Design the large wheel of a spiral bevel pair that drives a gearmotor's hollow output shaft at 3.9 : 1. Its pinion has 10 teeth of module 2.5, a 35° right-hand spiral and a 20° normal pressure angle; the axes cross at 90°, and the pinion's teeth begin 34.5 mm from the crossing point. Pinion teeth are 1.85 modules thick, with an addendum of 1 module. From that same point along the output axis, the shaft's shoulder is at 0 and a spacer at 24 mm; between them the shaft is 42.04 mm across for the first 17 mm and 41.95 mm beyond, with a 12 × 8 × 22 mm key, round at one end and chamfered 1 mm at the other, sunk 5 mm. The wheel must enter the housing through a 44 × 104 mm opening. It transmits 175 Nm at peak in both directions, runs in splash oil and may add 7 arcminutes of play. Yearly need: 2,000.

A 10-tooth pinion at 3.9 : 1 fixes 39 teeth and a pitch diameter of 97.5 mm. The tips reach 98.1 mm, which passes the 104 mm opening.

Reversing tooth loads call for case-hardened 16MnCr5. The blank is turned, the teeth milled with a ball-nosed end mill and the keyway broached; after hardening the bore is ground and the teeth polished. Because the pinion has thick, tall teeth, these are thinner, with an addendum of 0.45 module and fully rounded roots. The spaces are 0.1 mm wider than the pinion's teeth at the heel: 0.1 / 48.75 gives 7 arcminutes.

A 58 mm hub uses the full 24 mm between shoulder and spacer. Its 42 mm bore gives 0.04 mm interference, and a keyway backs up the grip. If the key carried all 175 Nm, its side would see 8.3 kN / (3 × 15) mm² = 185 MPa. A groove between hub and teeth, 5.5 mm wide, lets the end mill run out without touching the hub. A face-mill head can't cut these teeth: the hub stands through their root cone, and the blades would sweep on into it.

The model, in CadQuery:

```python
"""Crown wheel."""

import math
import cadquery as cq

CHAMFER = 0.5
CROWN_SEAT_D = 42
CROWN_KEY = (12, 8, 22)
CROWN_KEYWAY_TO = 24.3
BEVEL_MODULE, BEVEL_TEETH, CROWN_TEETH = 2.5, 10, 39
BEVEL_PRESSURE, SPIRAL = 24, 35  # the pressure angle is the transverse one, 20 degrees square to the teeth
BEVEL_ADDENDUM, CROWN_ADDENDUM, BEVEL_DEDENDUM, CROWN_DEDENDUM, BEVEL_THICKNESS, BEVEL_BACKLASH = 1, 0.45, 0.7, 1.1, 1.85, 0.04  # in modules
BEVEL_TOE = 34.5
BEVEL_CROWNING = 0.015
CROWN_HUB_D, CROWN_HUB_L, CROWN_FLOOR, CROWN_BACK = 58, 24, 13, 19
CONE = BEVEL_MODULE * math.hypot(BEVEL_TEETH, CROWN_TEETH) / 2
MEAN_CONE, BEVEL_RUN = 43, (32.5, 55)  # the spaces run out between these distances from the apex
BEVEL_ANGLE = math.atan2(BEVEL_TEETH, CROWN_TEETH)
CROWN_ANGLE = math.pi / 2 - BEVEL_ANGLE


def stepped(start, steps, bore=False, chamfer=CHAMFER):
    """The (radius, z) outline of diameters in a row, each given as (diameter, where it ends), with every free edge chamfered; a low step is a ramp."""
    inward = 1 if bore else -1
    points = []
    for k, (d, end) in enumerate(steps):
        r = d / 2
        shoulders = [(steps[n][0] - d) * inward / 2 if 0 <= n < len(steps) else chamfer for n in (k - 1, k + 1)]
        before, after = [high if high < chamfer + 0.2 else chamfer for high in shoulders]
        points += [(r + inward * before, start), (r, start + max(before, chamfer))] if before > 0 else [(r, start)]
        points += [(r, end - max(after, chamfer)), (r + inward * after, end)] if after > 0 else [(r, end)]
        start = end
    return [p for k, p in enumerate(points) if k == 0 or math.dist(p, points[k - 1]) > 1e-6]


def bevel_flank(pinion, count=7):
    """Half a tooth space as (cone angle, half angle of the space): the full round of its root, and the spherical involute from there to the tip."""
    teeth, pitch = (BEVEL_TEETH, BEVEL_ANGLE) if pinion else (CROWN_TEETH, CROWN_ANGLE)
    addendum, dedendum = (BEVEL_ADDENDUM, BEVEL_DEDENDUM) if pinion else (CROWN_ADDENDUM, CROWN_DEDENDUM)
    space = math.pi - BEVEL_THICKNESS if pinion else BEVEL_THICKNESS + BEVEL_BACKLASH
    base = math.asin(math.sin(pitch) * math.cos(math.radians(BEVEL_PRESSURE)))
    root, tip = [pitch + math.atan(h * BEVEL_MODULE / CONE) for h in (-dedendum, addendum + 0.15)]

    def involute(cone):
        roll = math.acos(min(math.cos(cone) / math.cos(base), 1))
        return roll / math.sin(base) - math.atan(math.tan(roll) / math.sin(base))

    def half(cone):
        return space / teeth + involute(cone) - involute(pitch)

    def across(cone):
        """The width, square to the teeth, that a radian takes on that cone."""
        return math.sin(cone) / math.hypot(1, math.tan(math.radians(SPIRAL)) * math.sin(cone) / math.sin(pitch))

    radius = 0
    for _ in range(20):  # the round grows until it touches the flank
        radius, start = min((math.hypot(c - root - radius, half(c) * across(c)), c) for c in (root + (pitch - root) * k / 200 for k in range(200)))
    sweep = math.acos(1 - (start - root) / radius)
    rounded = [(root + radius * (1 - math.cos(a)), radius * math.sin(a)) for a in (sweep * k / count for k in range(1, count))]
    cones = [start + (tip - start) * (k / (count - 1)) ** 1.3 for k in range(count)]
    return [(root, 0)] + [(c, width / across(c)) for c, width in rounded], [(c, half(c)) for c in cones]


def bevel_point(pinion, distance, cone, half=0, side=0):
    """A point on that side of a space, at that distance from the apex; the teeth follow a spiral of constant angle."""
    pitch, hand = (BEVEL_ANGLE, 1) if pinion else (CROWN_ANGLE, -1)
    eased = pinion * BEVEL_CROWNING * ((distance - MEAN_CONE) / (CONE - MEAN_CONE)) ** 2 / (distance * math.sin(pitch))
    turn = side * (half + eased) + hand * math.tan(math.radians(SPIRAL)) * math.log(distance / MEAN_CONE) / math.sin(pitch)
    return cq.Vector(distance * math.sin(cone) * math.cos(turn), distance * math.sin(cone) * math.sin(turn), distance * math.cos(cone))


def bevel_space(pinion, count=9):
    """One tooth space, lofted from toe to heel through sections square to the pitch cone."""
    pitch, (root, flank) = BEVEL_ANGLE if pinion else CROWN_ANGLE, bevel_flank(pinion)
    sections = []
    for distance in (BEVEL_RUN[0] + (BEVEL_RUN[1] - BEVEL_RUN[0]) * k / (count - 1) for k in range(count)):
        centre = bevel_point(pinion, distance, pitch)
        plane = cq.Plane(centre, cq.Vector(-centre.y, centre.x, 0), centre)

        def on_plane(*place):
            reach = distance ** 2 / bevel_point(pinion, distance, *place).dot(plane.zDir)
            point = plane.toLocalCoords(bevel_point(pinion, reach, *place))
            return point.x, point.y

        left, right = [[on_plane(*place, side) for place in root[2::2] + flank] for side in (-1, 1)]
        first = len(left) - len(flank)
        section = (
            cq.Workplane(plane)
            .spline([*left[first::-1], on_plane(*root[0]), *right[:first + 1]])
            .spline(right[first:])
            .lineTo(*on_plane(flank[-1][0] + 0.02))
            .lineTo(*left[-1])
            .spline(left[first:][::-1])
            .wire()
        )
        sections.append(section.val())
    return cq.Solid.makeLoft(sections)


def heel(pitch, height):
    """(radius, z) on the back cone, that far above the pitch cone."""
    return CONE * math.sin(pitch) + height * math.cos(pitch), CONE * math.cos(pitch) - height * math.sin(pitch)


CROWN_TIP = heel(CROWN_ANGLE, CROWN_ADDENDUM * BEVEL_MODULE)
CROWN_TOE = (BEVEL_TOE, CROWN_TIP[1] * BEVEL_TOE / CROWN_TIP[0])
CROWN_RIM = heel(CROWN_ANGLE, (CONE * math.cos(CROWN_ANGLE) - CROWN_BACK) / math.sin(CROWN_ANGLE))
CROWN_HUB = stepped(0, [(CROWN_HUB_D, CROWN_HUB_L)])
CROWN_BORE = stepped(0, [(CROWN_SEAT_D, CROWN_HUB_L)], True, 1)

hub = CROWN_HUB_D / 2
wheel = (
    cq.Workplane("XZ")
    .polyline([*CROWN_HUB[:2], (hub, CROWN_FLOOR), (BEVEL_TOE, CROWN_FLOOR), CROWN_TOE, CROWN_TIP, CROWN_RIM, (hub, CROWN_BACK), *CROWN_HUB[2:], *CROWN_BORE[::-1]])
    .close()
    .revolve(360, (0, 0, 0), (0, 1, 0))
)
keyway = cq.Workplane("XY").box(CROWN_KEYWAY_TO, CROWN_KEY[0], CROWN_HUB_L, centered=(False, True, False))
space = bevel_space(False)
spaces = [space.moved(cq.Location((0, 0, 0), (0, 0, 1), 360 * k / CROWN_TEETH)) for k in range(CROWN_TEETH)]

result = wheel.cut(keyway).cut(cq.Workplane("XY").newObject(spaces))
```
